This part joins a digit to the body of a child's prosthetic hand and forms its root hinge. One design serves four fingers and the thumb. Origin at the hinge; X toward the fingertip, Z toward the back.

- Digit: a fork 7.6 mm wide turns on a 2.45 mm pin, from 0 to 90°.
- The fork carries a 2 mm steel cross pin at X 5.6, Z -0.7 when straight. Beneath it is a shelf whose underside is at Z -3.5. These can stop the digit at either end.
- A coupling link, 1.5 mm thick, pivots on a 2.02 mm pin at X 4.33, Z 2.5.
- A return spring round the hinge is 4.75 mm wide.
- Hand: a pocket from X -7.3 to -20.8, 7.6 mm wide, Z -1.5 to 7.6, or Z -2.1 to 7 for the thumb, whose bracket is drawn up to the roof. The mouth flares from X -8.3 on. An M2 screw at X -13 enters from below, or from above for the thumb, into a 3.53 mm cross nut at Z 1.75.
- Load: 10 N backward, 58.5 mm from the hinge; the link then pulls with 90 N, 3.5 mm from the hinge, which adds to the moment.
- Wet use; 1,500 a year.

Spring and link must sit inside the hinge, so the part is a channel: 1 mm stainless 304, laser-cut and folded to 7 mm width. That leaves 5 mm inside for the 4.75 mm spring and 0.3 mm a side in the fork.

The flange's outline does the stopping. A nose ahead of the hinge has a round seat for the cross pin. The backward push and the link's pull make 585 + 315 = 900 N mm, which puts 900 / 5.6 = 161 N there, or about 57 MPa on two seats 1.4 mm wide and 1 mm thick. A heel reaching down to Z -6 meets the shelf at 90°.

At the back, a tail runs on to X -20.5, 7 mm of useful lever behind the screw. A finger's screw then sees 10 x 78.5 / 7 = 112 N; a shorter tail would raise it. The thumb's tail hangs 0.6 mm clear of the floor, so its bracket tips on the roof's edge at X -8.3, 4.7 mm ahead of the screw, which sees 10 x 66.8 / 4.7 = 142 N. An M2 screw of A2-70 stainless yields at about 930 N, so both hold. A 3.5 mm hole through both flanges grips the cross nut, and a 2.4 mm hole in the web passes the thumb's screw. Hinge, link and cross nut holes are reamed in line after folding; the nut's grip is only 0.03 mm, finer than laser and fold can hold.

CAD program (CadQuery, mm):

```python
"""Knuckle bracket."""

import math
import cadquery as cq

SHEET, BEND_R, CHANNEL_W = 1, 1, 7
BRACKET_TOP, BRACKET_BACK, BRACKET_FRONT, BRACKET_LOW = 7, -15.5, 5, -1.5
BRACKET_TAIL, TAIL_TOP = -20.5, 1.5
BRACKET_HUB, BRACKET_NOSE, HEEL_LOW = 3.5, 6.8, -6
BRACKET_SCREW_X = -13
ROOT_FACE = -7.3
LINK_ARM = 5
LINK_ROOT_ANGLE = 30
PIVOT_HOLE = 2.5
STOP_PIN = (5.6, -0.7)
STOP_PIN_D = 2
DOWEL_Z = 1.75
DOWEL_HOLE = 3.5
CROSS_HOLE = 2


def polar(r, degrees):
    return r * math.cos(math.radians(degrees)), r * math.sin(math.radians(degrees))


ROOT_PIN = polar(LINK_ARM, LINK_ROOT_ANGLE)


def rod(d, x, z):
    return cq.Workplane("XZ").center(x, z).circle(d / 2).extrude(CHANNEL_W, both=True)


def folded_top(top, low, back, front):
    """A folded channel along X."""
    length = front - back
    outer = (
        cq.Workplane("XY", origin=(back, 0, low))
        .box(length, CHANNEL_W, top - low, centered=(False, True, False))
        .edges("|X and >Z")
        .fillet(BEND_R + SHEET)
    )
    inner = (
        cq.Workplane("XY", origin=(back, 0, low))
        .box(length, CHANNEL_W - 2 * SHEET, top - SHEET - low, centered=(False, True, False))
        .edges("|X and >Z")
        .fillet(BEND_R)
    )
    return outer.cut(inner)


def bracket_flange(y):
    """Nose and heel are the digit's limiters; on a finger, the tail takes a backward push to the floor of the pocket."""
    top = BRACKET_TOP - BEND_R - SHEET
    nose_r = BRACKET_NOSE - BRACKET_FRONT
    s = math.sqrt(0.5)
    return (
        cq.Workplane("XZ", origin=(0, y, 0))
        .moveTo(0, -BRACKET_HUB)
        .lineTo(-BRACKET_HUB, -BRACKET_HUB)
        .lineTo(-BRACKET_HUB, HEEL_LOW)
        .lineTo(-BRACKET_HUB - 2, HEEL_LOW)
        .lineTo(ROOT_FACE + 0.3, BRACKET_LOW)
        .lineTo(BRACKET_TAIL, BRACKET_LOW)
        .lineTo(BRACKET_TAIL, TAIL_TOP)
        .lineTo(BRACKET_BACK, top)
        .lineTo(BRACKET_FRONT, top)
        .threePointArc((BRACKET_FRONT + nose_r * s, top - nose_r + nose_r * s), (BRACKET_NOSE, top - nose_r))
        .lineTo(BRACKET_NOSE, 0)
        .lineTo(BRACKET_HUB, 0)
        .threePointArc((BRACKET_HUB * s, -BRACKET_HUB * s), (0, -BRACKET_HUB))
        .close()
        .extrude(-SHEET)
        .edges("|Y")
        .edges(cq.selectors.NearestToPointSelector((BRACKET_TAIL, y + SHEET / 2, BRACKET_LOW)))
        .chamfer(0.5)
        .edges("|Y")
        .edges(cq.selectors.NearestToPointSelector((BRACKET_NOSE, y + SHEET / 2, 0)))
        .fillet(0.3)
        .edges("|Y")
        .edges("<Z")
        .fillet(0.3)
        .cut(rod(STOP_PIN_D, *STOP_PIN))  # seats on the stop pin
    )


BRACKET_HOLES = [((0, 0), PIVOT_HOLE), (ROOT_PIN, CROSS_HOLE), ((BRACKET_SCREW_X, DOWEL_Z), DOWEL_HOLE)]

bracket = folded_top(BRACKET_TOP, BRACKET_TOP - BEND_R - SHEET - 1, BRACKET_BACK, BRACKET_FRONT)
for y in (-CHANNEL_W / 2, CHANNEL_W / 2 - SHEET):
    bracket = bracket.union(bracket_flange(y))
for (x, z), d in BRACKET_HOLES:
    bracket = bracket.cut(rod(d, x, z))

# passes the thumb's M2 screw
screw_hole = cq.Workplane("XY", origin=(BRACKET_SCREW_X, 0, BRACKET_TOP)).circle(1.2).extrude(-2 * SHEET)

result = bracket.cut(screw_hole)
```
